This is the skeleton of a 90 g toy quadcopter. Datum: middle of the rotor pattern, z = 0 at the top of the duct rims, nose toward -x; mm.

- Four motors, 8.1 diameter × 16.7, at (±56.5, 0) and (0, ±52), tops at z -5, capped from z -18 down, leads running to the middle, where their 5.5 × 4.2 plugs pass up to the flight board.
- Each motor cap on one 1.4 mm screw, 7.2 from the motor's axis and 126° clockwise from the arm, seen from above.
- Keep the 62 mm ducts round them as open as possible.
- Guard bosses for 1.7 mm screws end at (-78.3, ±29.9, -9.5), (±29.9, ±73.8, -10.5) and (78.8, ±30.7, -13).
- A foam wing lies on top at z -13.
- Flight board on 1.4 mm screws at (±15.8, ±10.3), underside z -7.5.
- Belly on 1.7 mm screws at (±12, ±16.7), joint at z -13.9.
- Cell 45 × 25 × 9, centred on x 7.5, top at z -16.8.
- Lamps, 3 mm, at (-19.5, ±19).
- Wheels 3 wide on 1.5 × 6 pins at (36.5, ±53.5, -33).
- Lift 0.4 N a motor; in a fall, 5 N.
- 100,000 a year.

Motors, flight board, main wheels and guards all need true positions from one piece, so I mould it in polypropylene, which bends in a crash before it breaks. A 0.9 mm plate carries the middle. Each arm is a channel 4.8 mm wide and 5 mm deep, open below, so that it is stiff and hides the leads. With 5 N at 31 mm and a section modulus of 8.5 mm³, it sees 18 MPa without help from its struts.

Two struts, 2.2 × 2 mm, run from each motor cup to the guard lugs and leave the duct mostly open. The cups grip the can on four ribs that stand 0.1 mm into it, so bore tolerance matters less, and four 3.2 mm slots let air reach the metal. Ramped stops 46 mm apart lead the cell in, and two rails carry it. The wheel forks have 1.2 mm prongs, and a brace ties each leg to the rear lug. Everything draws up or down except the axle holes, which take two slides.

CAD program (CadQuery, mm):

```python
"""Lower frame."""

from math import atan2, cos, degrees, hypot, radians, sin, tan
import cadquery as cq

ARM_X, ARM_Y = 56.5, 52
ROTORS = {"front": (-ARM_X, 0, 0, 1, 35), "right": (0, ARM_Y, -90, -1, -3), "rear": (ARM_X, 0, 180, 1, -8), "left": (0, -ARM_Y, 90, -1, -74)}
SPOKE_ANGLE = 126  # struts and their lugs, each way from the arm
EAR_R = {"front": 37, "right": 37, "rear": 38, "left": 37}
LUG_Z = {"front": -9.5, "right": -10.5, "rear": -13, "left": -10.5}  # where a guard's boss meets the frame's lug
DRAFT, CRUSH, RELIEF = 1, 0.1, 0.06  # degrees; how far the lands of a press fit stand into the shaft, and the bore between them clear of it
WING_BOTTOM = -13
BORE_DRAFT = 0.7
DUCT_R = 31
BOSS_D = 3.6
PILOT_BIG = 1.35
CLEAR_BIG = 1.9
PILOT_SMALL = 1.1
SMALL_BOSS_D = 3.2
DOT_R, DOT_D, DOT_H = 8, 1.2, 0.2  # a dot marks the arms of the clockwise rotors
MOTOR_D = 8.1
MOTOR_Z = -5
PLATE_T, PLATE_W, RIB_Z, PLATE_RIM_R = 0.9, 52, -16.5, 34
PLATE_Z = WING_BOTTOM - PLATE_T
ARCS = {"front": (-66, 66), "right": (-58, SPOKE_ANGLE + 3), "rear": (-50, 50), "left": (-SPOKE_ANGLE - 3, 58)}  # lower rims, from the arm
ARM_W, ARM_Z, CHANNEL_W, STRUT_W, STRUT_H, LUG_D, LUG_T = 4.8, -18, 3, 2.2, 2, 5.4, 1.2
CUP_D, CUP_RIB_W, CUP_LIP, CUP_MOUTH_D, CAP_EAR_R = 10.3, 0.8, 0.9, 3.6, 7.2
AIR_SLOT_W = 3.2
CUP_SLOTS = ((0, 90, 180, 270), 3.3, -12.5)
WHEEL_D = 8
AXLE_L = 6
AXLE_HOLE = 1.48
AXLE_Z = -33
FORK_GAP = 3.6
FORK_R = 2.2
MAIN_WHEEL = (36.5, 53.5)
LEG_W = 7
LEG_WEB_W = 16
BRACE_W = 1.3
BRACE_H = 7.5
BELLY_X = (-29.5, 33.5)
BELLY_W = 28.4
BELLY_WALL = 0.9
BELLY_R = 2.5
BELLY_SCREW = (12, 16.7)
CELL = (45, 25, 9)
CELL_X = 7.5
CELL_TOP = -16.8
CELL_PLAY, STOP_Y, STOP_T, STOP_RAMP, STOP_Z = 0.5, (9, 11.4), 1.8, 1, (-20.5, -23.5)  # the end stops; STOP_Z: where their ramp starts and ends
LAMP = (-19.5, 19)
LAMP_D = 3
BOARD_Z = -7.5
BOARD_SCREW = (15.8, 10.3)
PLUG_WAY = (6, 4.6)


def corners(x, y):
    return [(x, y), (-x, y), (-x, -y), (x, -y)]


def sides(x, y):
    return [(x, y), (x, -y)]


def polar(r, angle):
    return r * cos(radians(angle)), r * sin(radians(angle))


def duct(name):
    """A rotor's own frame: the origin on its axis, +x along its arm."""
    x, y, heading = ROTORS[name][:3]
    return cq.Location((x, y, 0), (0, 0, 1), heading)


def in_duct(name, x, y):
    return (duct(name) * cq.Location((x, y, 0))).toTuple()[0][:2]


CAP_EAR = polar(CAP_EAR_R, -SPOKE_ANGLE)  # the cap's screw, under a strut


def ears(name):
    return [in_duct(name, *polar(EAR_R[name], side * SPOKE_ANGLE)) for side in (1, -1)]


def placed(shape, location):
    return cq.Workplane(obj=shape.val().moved(location))


def turn(shape, angle):
    return shape.rotate((0, 0, 0), (0, 0, 1), angle)


def group(shapes):
    """Separate shapes on one workplane, to be joined or cut in one go."""
    return cq.Workplane("XY").newObject([shape.val() for shape in shapes])


def oblong(x0, x1, y0, y1, r=0):
    plan = cq.Sketch().push([((x0 + x1) / 2, (y0 + y1) / 2)]).rect(abs(x1 - x0), abs(y1 - y0)).reset()
    return plan.vertices().fillet(r).reset() if r else plan


def sector(r0, r1, start, end):
    fan = [(0, 0)] + [polar(60, start + (end - start) * k / 6) for k in range(7)] + [(0, 0)]
    return cq.Sketch().circle(r1).circle(r0, mode="s").polygon(fan, mode="i").clean()


def prism(plan, z0, z1, draft=0):
    """A plan drawn from z0 up or down to z1, narrowing by the draft."""
    solid = cq.Workplane("XY").placeSketch(plan).extrude(abs(z1 - z0), taper=draft)
    return (solid if z1 > z0 else solid.mirror("XY")).translate((0, 0, z0))


def turned(profile, x=0, y=0):
    """A profile of (radius, z) revolved about an upright axis."""
    return cq.Workplane("XZ").polyline(profile).close().revolve(360, (0, 0, 0), (0, 1, 0)).translate((x, y, 0))


def post(x, y, z0, z1, d, draft=DRAFT):
    """A round boss or hole of diameter d at z0, narrowing toward z1."""
    return turned([(0, z0), (d / 2, z0), (d / 2 - abs(z1 - z0) * tan(radians(draft)), z1), (0, z1)], x, y)


def pilot(x, y, z0, z1, d, lead=0.3, draft=BORE_DRAFT):
    """A cored hole from z0 to z1, of diameter d half way down, with a lead-in at z0."""
    way, lean = (1 if z1 > z0 else -1), abs(z1 - z0) / 2 * tan(radians(draft))
    return turned([(0, z0), (d / 2 + lean + lead, z0), (d / 2 + lean, z0 + way * lead), (d / 2 - lean, z1), (0, z1)], x, y)


def seat(x, y, z0, z1, d, crush=CRUSH):
    """A straight bore for a shaft of diameter d: clear all round but for three lands, which the shaft crushes."""
    way, r = (1 if z1 > z0 else -1), d / 2 + RELIEF
    triangle = [polar(2 * (d / 2 - crush), angle) for angle in (0, 120, 240, 0)]
    lands = cq.Sketch().polygon(triangle).circle(r, mode="i")
    lead = turned([(0, z0), (r + 0.15, z0), (d / 2 - crush - 0.05, z0 + way * 0.45), (0, z0 + way * 0.45)])
    return prism(lands, z0, z1).union(lead).translate((x, y, 0))


def across(points, width):
    """A side view (x, z) drawn evenly to both sides."""
    return cq.Workplane("XZ").polyline(points).close().extrude(width / 2, both=True)


def fork(x, y, top, width):
    """Two prongs for a wheel, hanging from the height top."""
    lean = (top - AXLE_Z) * tan(radians(0.6))
    (x0, z0), (x1, z1) = polar(FORK_R, 184), polar(FORK_R, 356)
    near, far = [prism(oblong(-6, 6, side * (FORK_GAP / 2 - lean), side * (AXLE_L / 2 + lean)), top, AXLE_Z - 3, 0.6) for side in (1, -1)]
    axle = cq.Workplane("XZ", origin=(0, 0, AXLE_Z)).circle(AXLE_HOLE / 2).extrude(5, both=True)
    return (
        cq.Workplane("XZ")
        .moveTo(x0, AXLE_Z + z0)
        .threePointArc((0, AXLE_Z - FORK_R), (x1, AXLE_Z + z1))
        .lineTo(width / 2, top)
        .lineTo(-width / 2, top)
        .close()
        .extrude(5, both=True)
        .intersect(near.union(far))
        .cut(axle)
        .translate((x, y, 0))
    )


def strut_top(name):
    """Side view of a strut's top, from the cup out to its lug."""
    return [(CUP_D / 2 - 0.5, WING_BOTTOM), (CAP_EAR_R + 2.5, WING_BOTTOM), (DUCT_R, LUG_Z[name])]


def strut(name):
    top, z, r = strut_top(name), LUG_Z[name], EAR_R[name]
    return (
        across([*top, (r - 2, z), (r - 2, z - LUG_T), (DUCT_R + 1, z - STRUT_H), *[(x, h - STRUT_H) for x, h in top[::-1]]], STRUT_W)
        .union(post(r, 0, z, z - LUG_T, LUG_D))
        .cut(post(r, 0, z, z - LUG_T, CLEAR_BIG, 0))
    )


def leg_braces():
    """Tie the right leg to the rear duct's lug, and its rim to the side duct's strut"""
    start, end = (MAIN_WHEEL[0] + 1, MAIN_WHEEL[1] - AXLE_L / 2 + 0.6), ears("rear")[1]
    run = hypot(end[0] - start[0], end[1] - start[1]) - 2
    blade = across([(0, WING_BOTTOM), (run, WING_BOTTOM), (run, WING_BOTTOM - LUG_T), (run - 2, WING_BOTTOM - STRUT_H), (3, WING_BOTTOM - BRACE_H), (0, WING_BOTTOM - BRACE_H)], 4)
    blade = blade.intersect(prism(oblong(0, run + 1, -BRACE_W / 2, BRACE_W / 2), WING_BOTTOM, WING_BOTTOM - BRACE_H, BORE_DRAFT))
    tie = across([(DUCT_R - 0.1, WING_BOTTOM), (PLATE_RIM_R + 0.1, WING_BOTTOM), (PLATE_RIM_R + 0.3, LUG_Z["right"] - 1), (DUCT_R - 0.3, LUG_Z["right"] - 1)], STRUT_W)
    return [
        turn(blade, degrees(atan2(end[1] - start[1], end[0] - start[0]))).translate((*start, 0)),
        placed(turn(tie, SPOKE_ANGLE), duct("right")),
    ]


def cup_bore():
    """A drafted bore with four straight ribs, which the can crushes along the cup's whole length"""
    r, grip = MOTOR_D / 2 + RELIEF / 2, MOTOR_D / 2 - CRUSH
    mouth = r + (MOTOR_Z - ARM_Z) * tan(radians(BORE_DRAFT))
    rib = prism(oblong(grip - 0.5, grip + 1, -CUP_RIB_W / 2, CUP_RIB_W / 2), MOTOR_Z, ARM_Z, BORE_DRAFT)
    return (
        turned([(0, ARM_Z), (mouth, ARM_Z), (r, MOTOR_Z), (0, MOTOR_Z)])
        .cut(group([turn(rib, angle) for angle in (45, 135, 225, 315)]))
        .union(turned([(0, ARM_Z), (mouth + 0.1, ARM_Z), (grip, ARM_Z + 1), (grip, MOTOR_Z), (0, MOTOR_Z)]))
    )


def air_slots(top, angles, inner, foot):
    slot = prism(oblong(inner, CUP_D / 2 + 1, -AIR_SLOT_W / 2, AIR_SLOT_W / 2), top, foot, DRAFT)
    return group([turn(slot, angle) for angle in angles])


def motor_cup():
    r, top, lean = CUP_D / 2, MOTOR_Z + CUP_LIP, tan(radians(DRAFT))
    return (
        turned([(0, ARM_Z), (r - (WING_BOTTOM - ARM_Z) * lean, ARM_Z), (r, WING_BOTTOM), (r - (top - WING_BOTTOM) * lean, top), (0, top)])
        .faces(">Z")
        .edges()
        .fillet(0.6)
        .union(post(*CAP_EAR, WING_BOTTOM, ARM_Z, SMALL_BOSS_D + 0.2))
        .union(turn(prism(oblong(r - 0.5, CAP_EAR_R, -0.9, 0.9), WING_BOTTOM, ARM_Z, DRAFT), -SPOKE_ANGLE))
        .cut(post(0, 0, top, MOTOR_Z, CUP_MOUTH_D))
        .cut(air_slots(top, *CUP_SLOTS))
    )


def arm_end(name):
    """From a rotor's axis to the inside of the belly."""
    return {"front": ARM_X + BELLY_X[0], "rear": ARM_X - BELLY_X[1]}.get(name, ARM_Y - BELLY_W / 2) + BELLY_WALL


def belly_plan(inset=0):
    return oblong(BELLY_X[0] + inset, BELLY_X[1] - inset, inset - BELLY_W / 2, BELLY_W / 2 - inset, BELLY_R - inset)


def cell_stop(way, side):
    """At the cell's front (-1) or rear (1) end, with a ramp that leads it in"""
    x = CELL_X + way * (CELL[0] / 2 + CELL_PLAY)
    stop = prism(oblong(x, x + way * STOP_T, side * STOP_Y[0], side * STOP_Y[1]), PLATE_Z, STOP_Z[1], 0.6)
    return stop.cut(across([(x, STOP_Z[0]), (x + way * STOP_RAMP, STOP_Z[1]), (x, STOP_Z[1])], BELLY_W))


def frame_pins():
    """Pilot holes for the flight board's screws"""
    return group([pilot(x, y, BOARD_Z, WING_BOTTOM + 0.5, PILOT_SMALL) for x, y in corners(*BOARD_SCREW)])


def lamp_seats():
    return group([seat(x, y, WING_BOTTOM, PLATE_Z - LUG_T, LAMP_D) for x, y in sides(*LAMP)])


def make_lower_frame():
    plate = cq.Sketch().rect(PLATE_W, PLATE_W).push([rotor[:2] for rotor in ROTORS.values()]).circle(DUCT_R + 1, mode="s").reset()
    frame = prism(plate, PLATE_Z, WING_BOTTOM)
    for name in ROTORS:
        frame = frame.union(placed(prism(sector(DUCT_R, PLATE_RIM_R, *ARCS[name]), PLATE_Z, WING_BOTTOM), duct(name)))
    frame = frame.union(prism(belly_plan(), PLATE_Z, WING_BOTTOM))
    for x, y in sides(*MAIN_WHEEL):
        frame = frame.union(prism(oblong(DUCT_R + 1, x + LEG_W / 2 + 0.5, y - LEG_WEB_W / 2 - 0.5, y + LEG_WEB_W / 2 + 0.5, 1), PLATE_Z, WING_BOTTOM))

    # lower rims of the ducts
    belly = prism(belly_plan(-0.3), RIB_Z, PLATE_Z)
    for name in ROTORS:
        rim = prism(sector(DUCT_R, DUCT_R + PLATE_T, ARCS[name][0] + 3, ARCS[name][1] - 3), PLATE_Z, RIB_Z, BORE_DRAFT)
        frame = frame.union(placed(rim, duct(name)).cut(belly))

    cup, bore = motor_cup(), cup_bore()
    for name in ROTORS:
        arm = prism(oblong(2, arm_end(name), -ARM_W / 2, ARM_W / 2), WING_BOTTOM, ARM_Z, BORE_DRAFT).union(cup)
        for side in (1, -1):
            arm = arm.union(turn(strut(name), side * SPOKE_ANGLE))
        if ROTORS[name][3] < 0:
            arm = arm.union(post(DOT_R, 0, WING_BOTTOM, WING_BOTTOM + DOT_H, DOT_D))
        screw = pilot(*CAP_EAR, ARM_Z, ARM_Z + 4, PILOT_SMALL)
        channel = prism(oblong(CUP_D / 2 - 0.1, arm_end(name) + 1, -CHANNEL_W / 2 - 0.08, CHANNEL_W / 2 + 0.08), ARM_Z, PLATE_Z, BORE_DRAFT)  # lead channel
        frame = frame.union(placed(arm, duct(name)))
        for hole in (bore, screw, channel):
            frame = frame.cut(placed(hole, duct(name)))

    for x, y in sides(*MAIN_WHEEL):  # landing legs
        web = prism(oblong(x - 0.6, x + 0.6, y - 10, y + 10), PLATE_Z, AXLE_Z + WHEEL_D / 2 + 1, 0.6)
        web = web.intersect(prism(oblong(x - 10, x + 10, y - LEG_WEB_W / 2, y + LEG_WEB_W / 2), PLATE_Z, AXLE_Z + WHEEL_D / 2 + 1, 20))
        frame = frame.union(fork(x, y, PLATE_Z, LEG_W)).union(web)
    for brace in leg_braces():
        frame = frame.union(brace).union(brace.mirror("XZ"))

    frame = frame.union(group([post(x, y, WING_BOTTOM, BOARD_Z, SMALL_BOSS_D + 0.2) for x, y in corners(*BOARD_SCREW)]))
    frame = frame.cut(frame_pins())
    frame = frame.union(group([post(x, y, WING_BOTTOM, PLATE_Z + 4.8, BOSS_D + 0.1) for x, y in corners(*BELLY_SCREW)]))
    frame = frame.cut(group([pilot(x, y, PLATE_Z, PLATE_Z + 4.8, PILOT_BIG) for x, y in corners(*BELLY_SCREW)]))
    frame = frame.union(group([post(x, y, PLATE_Z, PLATE_Z - LUG_T, LAMP_D + 2) for x, y in sides(*LAMP)]))
    frame = frame.cut(lamp_seats())

    for way, side in corners(1, 1):  # rails and end stops of the cell
        rail = prism(oblong(way * (PLUG_WAY[0] / 2 + 0.5), CELL_X + way * (CELL[0] / 2 + 1), side * 9.15, side * 10.05), PLATE_Z, CELL_TOP, DRAFT)
        frame = frame.union(rail).union(cell_stop(way, side))

    windows = [oblong(-21.5, -13.5, -8.5, 1.5, 0.5), oblong(20.6 - PLUG_WAY[1], 20.6, -PLUG_WAY[0] / 2, PLUG_WAY[0] / 2, 0.5), oblong(-8, 13, -6.5, 6.5, 2)]
    windows += [oblong(-1.6, 1.6, side * 11.8, side * 16.4, 0.5) for side in (1, -1)]
    windows += [oblong(-PLUG_WAY[0] / 2, PLUG_WAY[0] / 2, side * (BELLY_W / 2 - BELLY_WALL - PLUG_WAY[1]), side * (BELLY_W / 2 - BELLY_WALL), 0.5) for side in (1, -1)]
    for window in windows:  # ways for leads and plugs
        frame = frame.cut(prism(window, PLATE_Z, WING_BOTTOM))
    return frame


result = make_lower_frame()
```
